In a robot's wrist, a short shaft takes drive from a mitre gear and passes it to the wheel that turns the tool. Measured along it from the mitre gears' apex, the gear has a 10 mm bore from about 8 to 20 and a 3 mm cross pin at 17. Disc springs between 20 and 28 push that gear toward the apex with 125 N to take up its play. Bearings with 10 mm bores sit at 28 to 33 and 95 to 100. The tool's wheel has 46 teeth of module 1, lies at 34.5 mm centres and spans 110 to 120. It is split: a spring turns its loose half, 110 to 114, against its fixed half, 114 to 120, with 3 N m, so that the two close on this shaft's teeth. Peak torque is 4.5 N m at about 200 rpm, in grease, and reverses. Production is 500 a year.

The centre distance leaves 23 teeth for this end, 25 mm over the tips. I make teeth and shaft in one piece, so no key or pin can work loose beside the tool. 16MnCr5 is turned, hobbed, cross-drilled, case-hardened and then ground on the bearing length.

In the worse direction the wheel's fixed half carries the peak and the spring's grip, which is 1.5 N m at this shaft. It pushes with (4.5 + 1.5) / 0.0115 = 522 N along the pitch circle and 190 N away from the wheel, 19.5 mm beyond the middle of the nearest bearing. The loose half pushes back with 130 N, and away from the wheel with 47 N, at 14.5 mm. Together that is 8.3 N m one way and 4.4 N m square to it, or 9.4 N m, so the 10 mm section there bends at about 96 MPa, which is low for this steel.

The shaft must slide to let the springs close the mitre mesh. Its long seat is therefore ground to 9.99 mm, a sliding fit in both bearings. The 12.5 mm shoulder starts at 100.5, half a millimetre clear of the last bearing, so the gear teeth stop the shaft and the shoulder does not.

The part in CadQuery (millimetres):

```python
"""Lay shaft."""

import math
import cadquery as cq


def polar(r, angle):
    return r * math.cos(math.radians(angle)), r * math.sin(math.radians(angle))


LEAD = 0.5  # lead-in of seats and spigots
MITRE_BACK = 20
MITRE_PIN = 17
SPUR_MODULE, SPUR_TEETH, SPUR_X, SPUR_W = 1, (23, 46), 110, 10
SLEEVE_X = (MITRE_BACK + 8, 100)

SPUR_BACKLASH = 0.05


def gap_flank(module, teeth, addendum, dedendum, backlash):
    """Points (radius, angle in radians) up one side of a gap between 20 degree involute teeth."""
    pitch_r = module * teeth / 2
    base_r, root_r = pitch_r * math.cos(math.radians(20)), pitch_r - dedendum

    def involute(r):
        return math.tan(a := math.acos(min(base_r / r, 1))) - a

    half = (math.pi * module / 4 + backlash / 2) / pitch_r - involute(pitch_r)
    return [(r := root_r + (addendum + dedendum) * k / 7, half + involute(r)) for k in range(8)]


def tooth_gaps(module, teeth, z0, z1, backlash):
    """The gaps between spur teeth, the first tooth on +x."""
    upper = [polar(r, math.degrees(a)) for r, a in gap_flank(module, teeth, 1.3 * module, 1.25 * module, backlash)]
    lower = [(u, -v) for u, v in upper]
    gap = (
        cq.Workplane("XY", origin=(0, 0, z0))
        .moveTo(*lower[0])
        .spline(lower[1:], includeCurrent=True)
        .lineTo(*upper[-1])
        .spline(upper[-2::-1], includeCurrent=True)
        .close()
        .extrude(z1 - z0)
    )
    return cq.Workplane("XY").polarArray(0, 180 / teeth, 360, teeth).eachpoint(gap)


def tip_r(module, teeth):
    return module * (teeth + 2) / 2


LAY_D = 10
PIN_D = 3
LAY_SEAT_D, LAY_SHOULDER = LAY_D - 0.01, SLEEVE_X[1] + 0.5
LAY_SHAFT = [(0, 11), (LAY_SEAT_D / 2, 11), (LAY_SEAT_D / 2, LAY_SHOULDER), (6.25, LAY_SHOULDER), (6.25, SPUR_X),
             (tip_r(SPUR_MODULE, SPUR_TEETH[0]), SPUR_X), (tip_r(SPUR_MODULE, SPUR_TEETH[0]), SPUR_X + SPUR_W), (0, SPUR_X + SPUR_W)]

shaft = (
    cq.Workplane("XZ")
    .polyline(LAY_SHAFT)
    .close()
    .revolve(360, (0, 0), (0, 1))
    .faces("<Z or >Z")
    .edges()
    .chamfer(LEAD)
)
shaft = shaft.cut(tooth_gaps(SPUR_MODULE, SPUR_TEETH[0], SPUR_X, SPUR_X + SPUR_W, SPUR_BACKLASH))

pin_hole = cq.Workplane("XZ", origin=(0, 0, MITRE_PIN)).circle(PIN_D / 2).extrude(LAY_D, both=True)

result = shaft.cut(pin_hole)
```
